- Forearm of a SCARA robot; 800 a year. x from the elbow axis, y across, z from the table.
- Elbow reducer below: ring 110, face z = 481, twelve M4 on 102; M16 × 1.5 oil plug on the axis; setting pin 5 mm at x = 62.
- Quill at x = 275. Lower bearing: ring 48 × 21, flange 64 on z = 453, six M4 on 56 from 30°; a 68 mm pulley above.
- Upper bearing's bracket, z = 560: M5 at x 232, 252, y ±38.
- Lift motor, z = 550: M4 at (62.7, ±36), (106.7, ±40), (78.7, -41).
- Roll drive, z = 448: M4 at x 144.1, 205.1, y ±42.5; (170.1, -42.5).
- Cover: seam z = 490; M4 sideways at x 11, 30, 281, z = 500.
- Hose panel posts: M4 at radius 54; 75, 135, 225, 285°.
- Inner arm's top: z = 414.
- Loads: 343 N upwards at the quill; 98 N m at the elbow; 85 J against a side stop.

The link holds two drives and two bearings at four heights, so it is cast as an open tub in A356. A core forms the tub, and the seats are milled from above and below.

The press bends it by 343 × 0.275 = 94 N m at the elbow. Two deep channels carry that: a ribbed one, open below, ahead of the reducer, and then the open tub, with side walls of about 8 mm and a 6 mm floor. Over the reducer's ring a 7.5 mm web takes the twelve M4 heads.

In plan it narrows from 71.5 mm half width at the elbow to 46 at the quill, which keeps mass off the tip. The 68 mm pulley needs room there, so the nose is bored to 73 mm, 2.5 mm clear of the rim.

Cast-on posts reach up to z = 550 and 560. Both of the quill's bearings thus stand on the same casting. The underside lies at z = 418, 4 mm above the inner arm; only the quill's boss, at the far end, goes down to 412.

The model, in build123d:

```python
"""Outer link."""

import math
from build123d import *

CUT, KEEP = Mode.SUBTRACT, Mode.INTERSECT
CENTRE = [(0, 0)]
PITCH = {3: 0.5, 4: 0.7, 5: 0.8, 6: 1.0, 8: 1.25}
TAP_DRILL = {3: 2.5, 4: 3.3, 5: 4.2, 6: 5.0, 8: 6.8}
CLEAR = {3: 3.4, 4: 4.5, 5: 5.5, 6: 6.6, 8: 9}
LEAD_IN = 0.5


def tan(angle):
    return math.tan(math.radians(angle))


def polar(r, angle, centre=(0, 0)):
    return (centre[0] + r * math.cos(math.radians(angle)), centre[1] + r * math.sin(math.radians(angle)))


def bolt_circle(d, count, first=0, centre=(0, 0)):
    return [polar(d / 2, first + 360 * k / count, centre) for k in range(count)]


def both_sides(*points):
    return [(x, side * y) for x, y in points for side in (1, -1)]


def centre_distance(pitch, small, large, length):
    """Of two pulleys with these numbers of teeth, under a belt of this length."""
    step, distance = (large - small) * pitch / math.tau, length / 4
    for _ in range(20):
        lean = math.asin(step / distance)
        distance = (length - pitch * (small + large) / 2 - 2 * lean * step) / 2 / math.cos(lean)
    return distance


OUTER_LENGTH = 275
QUILL = (OUTER_LENGTH, 0)
ZERO_PIN_D = 5
ZERO_PIN_DEPTH = 10
ELBOW_ZERO_R = 62
MOTOR_LENGTH = 92
MOTOR_DECK = 14
OIL_THREAD = 16
J2_UNIT = dict(spline_d=85, ring_d=110, height=37, bore=64, spline_h=17, m=4, low_ring=66, top_ring=88,
               spline_screws=bolt_circle(77, 12), ring_screws=bolt_circle(102, 12))
RING_SEAT = 5
RING_PLAY = 0.12
LINK_Z = 338
J2_Z = LINK_Z + MOTOR_LENGTH + MOTOR_DECK
J2_TOP = J2_Z + J2_UNIT["height"]
PANEL_SCREW_R, PANEL_SCREW_ANGLES = 54, (75, 135, 225, 285)
PANEL_SCREWS = [polar(PANEL_SCREW_R, a) for a in PANEL_SCREW_ANGLES]
OUTER_R, OUTER_STRAIGHT, OUTER_ARC, NOSE, NOSE_R = 71.5, 75, 810, 319, 20
OUTER_Z, SEAM_Z, OUTER_DRAFT, STRIP_T = 418, 490, 4.5, 3
DRUM_R, UNDER_POCKET_X, TUB_X, TUB_FLOOR, OUTER_WALL, LIP_TOP = 61.5, 124, 128, 424, 8.6, 506
LUG_R, LUG_ANGLE = 57, 8  # the lug of the elbow's zero hole
LIP_PLAY, LIP_PAD = 1, 20  # the cover clears the cast lip, and bears on a pad at each screw
UNDER_RIB = 24
QUILL_BOSS_Z, QUILL_BOSS_D = 412, (55, 66)
DECK_SPOT_D, DECK_SPOT_Z = 118, SEAM_Z - 1.5
USER_HOLES = [(170, -46), (158, -29), (149, -30), (203, -44)]
NOSE_SCREWS, SIDE_THREAD = [(y, z) for y in (-17, 17) for z in (432, 470)], 10
COVER_WALL = 3
COVER_DRAFT = 2
COVER_SCREWS_X, COVER_SCREW_Z = (11, 30, 281), 500
NUT_RING_D = 48
NUT_FLANGE_D = 64
NUT_SCREWS = bolt_circle(56, 6, 30)
SPLINE_SEAT = 453
NUT_BOSS_X, PULLEY_ROOM_D, PULLEY_ROOM_Z = 245, 73, 478  # the nose's wall is milled clear of the roll pulley and its belt
LIFT_BELT = (5, 20, 30, 500, 9)
ROLL_BELT = (3, 18, 68, 279, 25)
LIFT_MOTOR = (OUTER_LENGTH - centre_distance(*LIFT_BELT[:4]), 0)
IDLER = (OUTER_LENGTH - centre_distance(*ROLL_BELT[:4]), 0)
SHELF_Y = 38
SHELF_Z = 448
IDLER_SCREWS = both_sides((-60, 42.5), (1, 42.5))
LIFT_POSTS = both_sides((-25, 36), (19, 40))
LIFT_POST_TOP = 550
LIFT_ECCENTRIC = (-9, -41)
IDLER_ECCENTRIC = (-34, -42.5)
POST_X, POST_Y, POST_TOP = (224, 260), 31.5, 560
BRACKET_SCREWS = both_sides((232, 38), (252, 38))


def outline(points, radii=0):
    """A polygon with rounded corners."""
    with BuildSketch() as sketch:
        Polygon(*points, align=None)
        for point, r in zip(points, radii if isinstance(radii, list) else [radii] * len(points)):
            if r:
                fillet(sketch.vertices().sort_by_distance((*point, 0))[0], r)
    return sketch.face()


def rect(x0, x1, y0, y1, r=0):
    return outline([(x0, y0), (x1, y0), (x1, y1), (x0, y1)], r)


def shifted(points, to):
    return [(x + to[0], y + to[1]) for x, y in points]


def disc(d, at=(0, 0)):
    return Face(Wire.make_circle(d / 2, Plane((*at, 0))))


def slot(a, b, width):
    with BuildSketch() as sketch:
        SlotCenterPoint(((a[0] + b[0]) / 2, (a[1] + b[1]) / 2), b, width)
    return sketch.face()


def prism(face, start, end, mode=Mode.ADD, plane=Plane.XY):
    """Extrudes a sketch from start to end along the plane's normal."""
    extrude(plane.offset(start).location * face, end - start, dir=plane.z_dir, mode=mode)


def drafted(face, start, end, draft):
    """A sketch extruded from z = start to end, narrowing by the draft angle."""
    solid = Solid.extrude_taper(face, face.normal_at() * abs(end - start), draft)
    if (solid.center().Z > 0) != (end > start):
        solid = solid.mirror(Plane.XY)
    return solid.moved(Pos(0, 0, start))


def turned(*profile, at=(0, 0), mode=Mode.ADD):
    """Revolves a half section of (diameter, z) points about an upright axis."""
    section = Face(Wire.make_polygon([(at[0] + d / 2, at[1], z) for d, z in profile]))
    revolve(section, Axis((*at, 0), (0, 0, 1)), mode=mode)


def rods(points, d, start, end, mode=Mode.ADD, plane=Plane.XY):
    with Locations(*[plane.location * Pos(x, y, (start + end) / 2) for x, y in points]):
        Cylinder(d / 2, abs(end - start), mode=mode)


def holes(points, d, start, end, plane=Plane.XY):
    rods(points, d, start, end, CUT, plane)


def tapped(points, m, start, end, plane=Plane.XY):
    """Blind tapped holes, drilled two pitches deeper."""
    holes(points, m, start, end, plane)
    holes(points, TAP_DRILL[m], start, end + math.copysign(2 * PITCH[m], end - start), plane)


def seat(d, mouth, floor, at=(0, 0)):
    """A bored seat with a lead-in at its mouth."""
    inward = math.copysign(LEAD_IN, floor - mouth)
    turned((0, mouth), (d + 2 * LEAD_IN, mouth), (d, mouth + inward), (d, floor), (0, floor), at=at, mode=CUT)


def outer_plan(inset):
    centre = (OUTER_STRAIGHT, OUTER_R - OUTER_ARC)
    turn = math.degrees(math.acos((NOSE - NOSE_R - OUTER_STRAIGHT) / (OUTER_ARC - NOSE_R)))
    corner, r = polar(OUTER_ARC - NOSE_R, turn, centre), OUTER_R - inset
    with BuildSketch() as sketch:
        with BuildLine():
            Line((0, r), (OUTER_STRAIGHT, r))
            CenterArc(centre, OUTER_ARC - inset, turn, 90 - turn)
            CenterArc(corner, NOSE_R - inset, 0, turn)
            mirror(about=Plane.XZ)
            Line((NOSE - inset, corner[1]), (NOSE - inset, -corner[1]))
            CenterArc((0, 0), r, 90, 180)
        make_face()
    return sketch.face()


def cover_screw_places():
    """On the cover's outside, square to it."""
    inset, places = (COVER_SCREW_Z - SEAM_Z - STRIP_T) * tan(COVER_DRAFT), []
    for x in COVER_SCREWS_X:
        swing = math.asin(max(x - OUTER_STRAIGHT, 0) / (OUTER_ARC - inset))
        y = OUTER_R - OUTER_ARC + (OUTER_ARC - inset) * math.cos(swing)
        for side in (1, -1):
            places.append(Plane((x, side * y, COVER_SCREW_Z), z_dir=(math.sin(swing), side * math.cos(swing), tan(COVER_DRAFT))))
    return places


def nose_screw_places():
    return [Plane((NOSE - (SEAM_Z - z) * tan(OUTER_DRAFT), y, z), z_dir=(1, 0, -tan(OUTER_DRAFT))) for y, z in NOSE_SCREWS]


def outer_underside():
    """The drum round the elbow reducer with its lug, and the ribbed pocket before it."""
    roof = J2_TOP - RING_SEAT
    with BuildSketch() as pocket:
        add(outer_plan(11))
        add(rect(20, UNDER_POCKET_X, -OUTER_R, OUTER_R), mode=KEEP)
        add(disc(2 * DRUM_R + 11), mode=CUT)
        fillet(pocket.vertices().filter_by(lambda v: v.X > UNDER_POCKET_X - 1), 12)
        fillet(pocket.vertices().group_by(Axis.X)[0], 4)
    with BuildPart() as lug:
        add(drafted(outline([(0, 0), polar(75, -LUG_ANGLE), polar(75, LUG_ANGLE)]), roof, OUTER_Z, 1.2))
        add(drafted(disc(2 * LUG_R), OUTER_Z, roof, 1.5), mode=CUT)
    with BuildPart() as part:
        add(drafted(disc(2 * DRUM_R), OUTER_Z, roof, 1.5))
        add(lug.part, mode=CUT)
        add(drafted(pocket.face(), OUTER_Z, SEAM_Z - OUTER_WALL, 1.5))
        for angle in (UNDER_RIB, -UNDER_RIB):
            add(drafted(slot(polar(DRUM_R + 5, angle), polar(150, angle), 7.5), SEAM_Z - OUTER_WALL, OUTER_Z + 8, 1.5), mode=CUT)
    return part.part


def bracket_posts(top):
    return [drafted(rect(*POST_X, *sorted((side * POST_Y, side * 80)), 5), TUB_FLOOR + 15, top, 1) for side in (1, -1)]


def outer_tub(stock):
    """The room for the belts, with shelves along its sides and the boss of the spline nut."""
    with BuildPart() as part:
        add(drafted(outer_plan(OUTER_WALL), SEAM_Z, TUB_FLOOR, OUTER_DRAFT))
        add(drafted(rect(TUB_X, NOSE + 20, -OUTER_R, OUTER_R), SEAM_Z, TUB_FLOOR, 1.5), mode=KEEP)
        add(drafted(outer_plan(OUTER_WALL - (LIP_TOP + 1 - SEAM_Z) * tan(1.5)), LIP_TOP + 1, SEAM_Z, 1.5))
        for side in (1, -1):
            add(drafted(rect(TUB_X - 9, NOSE, *sorted((side * (SHELF_Y - 0.5), side * 80))), TUB_FLOOR, SHELF_Z + 2, 1.5), mode=CUT)
        add(drafted(rect(NUT_BOSS_X, NOSE + 20, -OUTER_R, OUTER_R), TUB_FLOOR, SPLINE_SEAT + 2, 1.5), mode=CUT)
        add(bracket_posts(POST_TOP + stock), mode=CUT)
    return part.part


def outer_casting(stock=0):
    """As cast; it parts at the seam."""
    with BuildPart() as keep:
        prism(outer_plan(0), SEAM_Z, LIP_TOP)
        add(bracket_posts(POST_TOP + stock))
        add(drafted(outer_plan(COVER_WALL + LIP_PLAY), SEAM_Z, POST_TOP + stock, COVER_DRAFT), mode=KEEP)
    with BuildPart() as pads:
        add([drafted(rect(x - LIP_PAD / 2, x + LIP_PAD / 2, -OUTER_R, OUTER_R), SEAM_Z, LIP_TOP, 1.5) for x in COVER_SCREWS_X])
        add(drafted(outer_plan(COVER_WALL + 0.05), SEAM_Z, LIP_TOP, COVER_DRAFT + 0.2), mode=KEEP)
    with BuildPart() as part:
        add(drafted(outer_plan(0), SEAM_Z, OUTER_Z, OUTER_DRAFT))
        fillet(part.edges().group_by(Axis.Z)[0], 2)
        turned((0, QUILL_BOSS_Z), (QUILL_BOSS_D[0], QUILL_BOSS_Z), (QUILL_BOSS_D[1], OUTER_Z), (0, OUTER_Z), at=QUILL)
        add([keep.part, pads.part])
        add(outer_tub(stock), mode=CUT)
        add(outer_underside(), mode=CUT)
        posts = [disc(15, point) for point in LIFT_POSTS] + [slot(LIFT_POSTS[1], LIFT_ECCENTRIC, 14)]
        for face in posts:
            add(drafted(Pos(*LIFT_MOTOR) * face, SEAM_Z, LIFT_POST_TOP + stock, 1.2))
    return part.part


NUT_SPOT_D = NUT_FLANGE_D + 2
SHELF_THREADS, POST_THREADS = shifted([*IDLER_SCREWS, IDLER_ECCENTRIC], IDLER), shifted([*LIFT_POSTS, LIFT_ECCENTRIC], LIFT_MOTOR)


def shelf_seat():
    return outline(both_sides((TUB_X + 2.5, 54)) + both_sides((POST_X[0] - 2, 48))[::-1], 10.5)


with BuildPart() as part:
    add(outer_casting())
    # Elbow
    holes(CENTRE, J2_UNIT["ring_d"] + RING_PLAY, J2_TOP - RING_SEAT, J2_TOP)  # the lead-in is on the reducer
    holes([(ELBOW_ZERO_R, 0)], ZERO_PIN_D, OUTER_Z, OUTER_Z + ZERO_PIN_DEPTH)
    holes(CENTRE, DECK_SPOT_D, DECK_SPOT_Z, SEAM_Z)
    holes(CENTRE, OIL_THREAD, J2_TOP, SEAM_Z)
    holes(J2_UNIT["ring_screws"], CLEAR[4], J2_TOP, SEAM_Z)
    holes(PANEL_SCREWS, 4, J2_TOP, SEAM_Z)
    # Seats of the roll drive, the lift drive and the nuts
    prism(shelf_seat(), SHELF_Z, SEAM_Z, CUT)
    tapped(SHELF_THREADS, 4, SHELF_Z, SHELF_Z - 10)
    tapped(POST_THREADS, 4, LIFT_POST_TOP, LIFT_POST_TOP - 10)
    holes([QUILL], PULLEY_ROOM_D, PULLEY_ROOM_Z, LIP_TOP)
    holes([QUILL], NUT_SPOT_D, SPLINE_SEAT, PULLEY_ROOM_Z)
    seat(NUT_RING_D, SPLINE_SEAT, QUILL_BOSS_Z, QUILL)
    tapped(shifted(NUT_SCREWS, QUILL), 4, SPLINE_SEAT, SPLINE_SEAT - 12)
    tapped(BRACKET_SCREWS, 5, POST_TOP, POST_TOP - 10)
    # Holes for the user's fixtures, and for the cover
    for point in USER_HOLES:
        tapped([point], 4, OUTER_Z, OUTER_Z + 8)
    for plane in nose_screw_places() + cover_screw_places():
        tapped(CENTRE, 4, 1, -SIDE_THREAD, plane)

result = part.part
```
